One plate has to turn a crank's swing into the stroke of a switch's contacts, and lock them open while the other supply is on. 1,200 a year.

Datum: spindle axis, contacts open. They close by 32 mm toward -x. The crank's hardened 10 mm pin, at radius 46, stands at -20° in the off position, 70° with this supply on and -110° with the other, and may overrun by 5°. In each throw on this side the first 26° must move nothing, and the next 64° the full stroke, evenly. Below -20° nothing may move.

A 22 mm sleeve on the spindle guides the plate. An insulating slider, 36 mm wide, is joined by two M6 screws at x = -35, y = ±9. Buffers at y = ±39 meet the plate's edges: at x = 77 open, at x = -62 shut. They give up to 2.5 mm. The pin pushes with up to 670 N, greased, at about 1 m/s.

The motion differs between closing and opening, so a plain slot can't do it. I use a window with two cam flanks: the pin closes the contacts on one and opens them on the other, and the distance between the flanks gives the idle 26°. Below -20° the window runs into an arc of 46 mm radius about the spindle. There the pin moves freely, and the plate can't close, except near -90°. At that point the pin runs along x, and the arc no longer holds the plate. If the plate has slipped 3.7 mm toward shut when the pin passes -95°, the pin drives it fully shut and joins the two supplies. No other slot cures that, because the pin needs the same arc to get there. So I ask the slider's designer for a sprung detent that holds it open with 100 N over its first 4 mm. Without it the plate mustn't go into a switch. Slider, contacts and plate weigh under 2 kg together, so that withstands 100 N / (2 kg × 9.81 m/s²) = 5 g. The contacts meet only after 16 mm, when the detent has let go, so it adds nothing to the pin's 670 N.

The plate is 5 mm C45, cut by laser, with window and guide slot finished on the mill, then hardened to 45 HRC because the pin slides under load. The round pin meets a nearly flat flank along a line: 0.418 × √(670 N × 210,000 MPa / (5 × 5 mm)) is about 1,000 MPa, too much for soft steel. At the end of the closing flank the pin bears on a knee rounded to 1.5 mm. Pin and knee together count as a radius of 1 / (1/5 + 1/1.5) = 1.15 mm, and the same formula gives about 2,100 MPa. That is about where steel of 45 HRC starts to yield, so the knee has nothing to spare and may flatten a little as it runs in.

The guide slot is 22.3 mm wide and allows the stroke plus 2.5 mm at each end. The window's ends bulge by the same 2.5 mm, so the buffers take the blow and not the pin. The edges that meet them lie at x = -30 and 77.

The part in CadQuery (millimetres):

```python
"""Slotted link. Couples a crank to the insulating slider, its spine; the origin is the spindle with the contacts open. The pin pushes on one flank of the window
and pulls on the other, at an even rate and late in its throw, so that the springs that snap the spindle over make and break the contacts.
In the arc it locks these contacts open while the other supply's close, except near -90°, where a sprung detent on the slider must hold them. The window's ends bulge, so that the buffers take the blow and not the pin."""

import math
import cadquery as cq

STROKE = 32  # opens two gaps of 16 in each pole
SPINE_W = 36
THROW = 90
SLOT_PLAY = 0.15
CRANK_R = 46
CRANK_PIN_D = 10
SLEEVE_D = 22
LINK_T, LINK_RIM, LINK_SCREW, LINK_LAP, LINK_R, LINK_HOLE = 5, 9, (-35, 9), 20, 5, 6.1  # close holes for M6
LINK_HEEL, LINK_REACH, LINK_SPARE = -30, 77, 2.5  # the edges that land on the buffers, shut and open; its room while they give
CRANK_LAG = 20
WORK_ANGLE = 64
OVERSWING = 5  # past either supply's on position the spindle runs out against its springs before it meets a stop


def polar(r, degrees):
    return (r * math.cos(math.radians(degrees)), r * math.sin(math.radians(degrees)))


def corners(part, point, count=1):
    """The upright edges of a plate that are nearest to a point."""
    return part.edges("|Z").sort(lambda e: math.dist(e.Center().toTuple()[:2], point)).vals()[:count]


r, edge = CRANK_PIN_D / 2 + SLOT_PLAY, CRANK_R + CRANK_PIN_D / 2 + LINK_RIM
idle, past, spare = THROW - WORK_ANGLE, THROW + 2 * OVERSWING, LINK_SPARE / STROKE


def pin(turn, closed=0):
    x, y = polar(CRANK_R, turn - CRANK_LAG)
    return (x + STROKE * closed, y)


window = cq.Workplane("XY")
for start in (0, idle):
    flank = [pin(start + WORK_ANGLE * i / 8, i / 8) for i in range(9)]
    window = window.moveTo(*flank[0]).threePointArc(flank[1], flank[2])
    for point in flank[3:]:
        window = window.tangentArcPoint(point, relative=False)
window = (
    window.moveTo(*pin(idle))
    .threePointArc(pin(0, -spare), pin(-idle))
    .threePointArc(pin(-idle / 2), pin(0))
    .moveTo(*pin(WORK_ANGLE, 1))
    .threePointArc(pin(THROW, 1 + spare), pin(past, 1))
    .threePointArc(pin(THROW + OVERSWING, 1), pin(THROW, 1))
    .wire()
    .offset2D(r)
    .extrude(LINK_T)
)

# the arc in which the pin idles
first, last = -THROW - OVERSWING - 0.5 - CRANK_LAG, -idle / 2 - CRANK_LAG
middle = (first + last) / 2
arc = (
    cq.Workplane("XY")
    .moveTo(*polar(CRANK_R + r, first))
    .threePointArc(polar(CRANK_R + r, middle), polar(CRANK_R + r, last))
    .tangentArcPoint(polar(CRANK_R - r, last), relative=False)
    .threePointArc(polar(CRANK_R - r, middle), polar(CRANK_R - r, first))
    .tangentArcPoint(polar(CRANK_R + r, first), relative=False)
    .close()
    .extrude(LINK_T)
)

sleeve_w = SLEEVE_D + 2 * SLOT_PLAY
sleeve = (
    cq.Workplane("XY")
    .center(STROKE / 2, 0)
    .slot2D(STROKE + 2 * LINK_SPARE + sleeve_w, sleeve_w)
    .extrude(LINK_T)
)

tail = LINK_SCREW[0] - LINK_LAP / 2
link = (
    cq.Workplane("XY")
    .polyline([
        (LINK_HEEL, -edge),
        (LINK_REACH, -edge),
        (LINK_REACH, edge),
        (LINK_HEEL, edge),
        (LINK_HEEL, SPINE_W / 2),
        (tail, SPINE_W / 2),
        (tail, -SPINE_W / 2),
        (LINK_HEEL, -SPINE_W / 2),
    ])
    .close()
    .extrude(LINK_T)
    .edges("|Z")
    .fillet(LINK_R)
    .cut(window)
    .cut(arc)
    .cut(sleeve)
)

tips = corners(link, (STROKE + SLEEVE_D / 2, 0), 2)
link = link.newObject(tips).fillet(0.6)  # the tips where slot and window meet
knees = [corners(link, knee)[0] for knee in (polar(CRANK_R - r, -idle - CRANK_LAG), pin(0), pin(THROW, 1))]
link = link.newObject(knees).fillet(1.5)

link = (
    link.faces(">Z")
    .workplane(origin=(0, 0, LINK_T))
    .pushPoints([(LINK_SCREW[0], s * LINK_SCREW[1]) for s in (-1, 1)])
    .hole(LINK_HOLE)
)

result = link
```
